Front panel of a welding machine's control box, worked by a welder with gloves on.

- Box front: 212 x 140 mm. Six M4 screws at 0 and ±99 mm across, ±62.5 mm up, from the middle.
- A foam seal covers the back's border: 15 mm at top and bottom, 8 mm at the ends.
- Two toggle switches: M12 bush with a keyway 1.9 mm wide and 0.9 deep, body 19 x 29 mm, 20 mm boot.
- Speed potentiometer: M8 bush; a lug of 1 x 2.5 mm, 2 mm long, stands 10 mm from its axis. Knob skirt 27 mm.
- Mains fuse holder: M12 with two flats 11 mm apart, flange 16 mm.
- None of these may turn in use or while its nut is tightened.
- Mains enters the box on the left; the low-voltage board sits on the right.
- An M4 earth stud stands on the back, 80 mm left of the middle and 20 mm below it.
- Spatter and grinding dust. 600 a year.

The panel has to hold three controls and a fuse holder so that they can't turn, and keep mains away from signals. It is laser-cut from 2 mm aluminium 5052-H32 and clear anodised, with the welded earth stud masked. The 10 µm layer hardly changes the small fits; 80 µm of powder would nearly fill the 0.1 mm beside the fuse holder's flats.

- **Layout.** The fuse sits 50 mm left of the middle, on the mains side. The toggles sit 59 mm to the right, by the board, and the knob is in the middle.
- **Room for gloves.** The toggles are 60 mm apart, which leaves 40 mm between their boots.
- **Toggle holes.** 12.2 mm, each with a 1.7 x 0.8 mm key left standing for the bush's keyway.
- **Fuse hole.** 12.2 mm with flats 11.2 mm apart.
- **Potentiometer.** An 8.3 mm hole, and a 3 mm one for the lug. The 2 mm sheet takes the lug's full length, and the knob's skirt covers the hole.
- **Edge.** 212 x 140 mm, with six 4.5 mm screw holes.

The model, in build123d:

```python
"""Panel."""

from build123d import *

BOX_L = 212
BOX_H = 140
PANEL_T, PANEL_GRID, PANEL_M = 2, (99, 125), 4
MODE_AT, DIRECTION_AT, KNOB_AT, FUSE_AT, BUSH_HOLE, POT_HOLE = (59, 30), (59, -30), (0, 0), (-50, 0), 12.2, 8.3
TOGGLE_KEY, FUSE_FLATS, POT_LUG, POT_LUG_HOLE = (1.7, 0.8), 11.2, (-10, 0), 3  # these keep the panel parts from turning
CLEAR = {3: 3.4, 4: 4.5, 5: 5.5, 6: 6.6, 10: 11}


def grid(size, nx=2):
    return [(size[0] * (i - (nx - 1) / 2), size[1] * j) for i in range(nx) for j in (-0.5, 0.5)]


def panel_outline():
    with BuildSketch() as outline:
        RectangleRounded(BOX_L, BOX_H, 2)
        with Locations(grid(PANEL_GRID, 3)):
            Circle(CLEAR[PANEL_M] / 2, mode=Mode.SUBTRACT)
    return outline.sketch


with BuildSketch() as fuse_hole:
    Circle(BUSH_HOLE / 2)
    Rectangle(FUSE_FLATS, BUSH_HOLE, mode=Mode.INTERSECT)
with BuildPart() as panel:
    with BuildSketch():
        add(panel_outline())
        with Locations(MODE_AT, DIRECTION_AT):
            Circle(BUSH_HOLE / 2, mode=Mode.SUBTRACT)
            with Locations((0, -BUSH_HOLE / 2)):
                Rectangle(TOGGLE_KEY[0], 2 * TOGGLE_KEY[1])
        with Locations(FUSE_AT):
            add(fuse_hole.sketch, mode=Mode.SUBTRACT)
        with Locations(KNOB_AT):
            Circle(POT_HOLE / 2, mode=Mode.SUBTRACT)
            with Locations(POT_LUG):
                Circle(POT_LUG_HOLE / 2, mode=Mode.SUBTRACT)
    extrude(amount=PANEL_T)

result = panel.part
```
